Please design the last shaft of a rover's gearbox. It takes torque from one gear and delivers it at both ends. Measure along the shaft from the middle between its bearings.

The bearings are 5 × 11 × 5 mm, with their inner faces at −11 and +11; anything that bears on an inner ring must stay under 6.9 mm diameter. The gear has an 8.00 mm bore and occupies −10 to −4. A coupling with a 5.02 mm bore sits at each end, from 16 to 24.9 mm out. Its M3 set screw is 21 mm out, and the two screws come from opposite sides. A neighbouring gear leaves a 16 mm diameter free around the shaft.

The worst case is a motor stall with one coupling taking everything: 1.77 N m. Normal speed is up to 785 rpm, in both directions, greased inside but exposed to damp at the ends. We build 5 a year.

Stall torque passes through a 5 mm end, so strength there settles the material. I turn the shaft from 42CrMo4 bar already tempered, which needs no later heat treatment, then grind the seats and zinc the rest.

The gear seat is 8.02 mm, a 0.02 mm press in the 8.00 bore. That gives roughly 240 N/mm² of pressure, and at a friction of 0.1 it holds over 10 N m, so no key is needed. A 10 mm collar from −4 to −1 stops the gear. The 6.8 mm lands end at ±11 and bear only on the bearings' inner rings.

Each end runs to 24 mm and has a flat 6 mm long, 2 mm from the axis, under its set screw. The flats face opposite ways to suit the couplings. Torsional stress at a flat is about 0.86 × 1770 / 2.5³ = 97 N/mm². The screw on the flat is the weaker part of that joint.

The part in OpenSCAD (millimetres):

```openscad
// Output shaft.

$fn = 96;

GEAR_SEAT = 8.02;
CASE_IN = 11;
C = 0.3;
EPS = 0.01;

// The outline of a shaft from z on, given as [diameter, to z] for each step, with both ends broken.
function steps(z, lengths, c = C) =
    let (last = len(lengths) - 1, d0 = lengths[0][0], d1 = lengths[last][0], end = lengths[last][1])
    [
        [d0 - 2 * c, z],
        [d0, z + c],
        for (i = [0 : last - 1]) each [lengths[i], [lengths[i + 1][0], lengths[i][1]]],
        [d1, end - c],
        [d1 - 2 * c, end]
    ];

OUTPUT_OUT = steps(-24, [[5, -CASE_IN], [6.8, -10], [GEAR_SEAT, -4], [10, -1], [6.8, CASE_IN], [5, 24]]);

// The profile that is revolved about z for a turned piece.
module half_section(outside) {
    polygon([
        [0, outside[0][1]],
        for (p = outside) [p[0] / 2, p[1]],
        [0, outside[len(outside) - 1][1]]
    ]);
}

FLAT_AT = 2;  // for the set screws on 5 mm shafts
OUTPUT_FLATS = [[1, -24 - EPS, -18], [-1, 18, 24 + EPS]];  // side, from z, to z

module flatted_shaft(shaft, flats) {
    difference() {
        rotate_extrude() half_section(shaft);
        for (f = flats)
            translate([f[0] > 0 ? FLAT_AT : -4, -3, f[1]])
                cube([4 - FLAT_AT, 6, f[2] - f[1]]);
    }
}

flatted_shaft(OUTPUT_OUT, OUTPUT_FLATS);
```
